This floor carries the main landing gear of a 26 kg UAV.

- Datum: the middle of the gear's bolt pattern; x points forward.
- Gear: four M6 screws come up from below at x = ±24, y = ±36 mm, through hardwood blocks 22 mm wide that lie against the floor's underside.
- Load: one wheel touching alone pushes up with 380 N, 340 mm off centre.
- Frames across the pod: rear one from x = -57 to -51, middle one from 143 to 149, front one from 219.5 to 228.5. All may be slotted.
- Stiffening beams, 9 mm thick, run lengthwise underneath at y = ±54.
- A light frame, 4 mm thick, stands on the floor at x = 0 and needs locating by a 30 mm tab.
- A fuel tank hangs 21 mm above the floor's upper face.
- Sixty are needed a year.

One wheel alone tries to roll the gear out of the floor. About the near screws the far pair pulls with 380 × 304 / 72 = 1,600 N, or 800 N each. That settles the thickness: 9 mm plywood, which gives a threaded steel insert its full depth. The holes are 9 mm, and the inserts go in from above, so that each screw draws its flange down on the wood.

The main panel is 194 x 124 mm and covers both beams, which take the bending to the rear and middle frames. A 60 mm wide tongue runs through all three frames and ends flush in the outer two, so the floor ties them together and sets their spacing for bonding.

A slot of 4.2 x 30.2 mm, centred on x = 0, takes the light frame's tab. The tab is 4 mm thick, which leaves it 0.1 mm of play each way; a slot that ran 2.4 mm further forward would let the frame stand up to 2.5 mm too far forward. Two openings, 90 x 60 and 52 x 36 mm, lighten the middle, away from the beams. The laser cuts everything in one setting.

The part in CadQuery (millimetres):

```python
"""Gear floor. The middle of the gear's bolt pattern, the brief's datum, lies at x = -174 here; z = 0 is the middle of the thickness."""

import cadquery as cq

PLY_MID = 4
PLY_THICK = 6
PLY_RING = 9
BAY_REAR_X = 50
WING_FRONT_X = -28
TANK_FRAME_X = -174
WING_REAR_X = -228
TAB = 30
MAIN_X = -174
BOW_BOLTS = [(x, y) for x in (-24, 24) for y in (-36, 36)]


def plate(x0, x1, y0, y1, radius=12):
    """A flat piece about its middle plane."""
    return (
        cq.Workplane("XY")
        .box(x1 - x0, y1 - y0, PLY_RING)
        .edges("|Z")
        .fillet(radius)
        .translate(((x0 + x1) / 2, (y0 + y1) / 2, 0))
    )


BAR_X = BAY_REAR_X + PLY_RING / 2
FLOOR_X = (WING_REAR_X + PLY_THICK / 2 + 0.1, WING_FRONT_X - PLY_THICK / 2 - 0.1)

result = (
    plate(*FLOOR_X, -62, 62, 1)
    .union(plate(WING_REAR_X - PLY_THICK / 2, BAR_X, -TAB, TAB, 0.5))
    .cut(plate(-136, -46, -30, 30))
    .cut(plate(-16, 36, -18, 18))
    .faces(">Z")
    .workplane(origin=(MAIN_X, 0, 0))
    .pushPoints(BOW_BOLTS)
    .hole(9)
    .faces(">Z")
    .workplane(origin=(TANK_FRAME_X, 0, 0))
    .rect(PLY_MID + 0.2, TAB + 0.2)
    .cutThruAll()
)
```
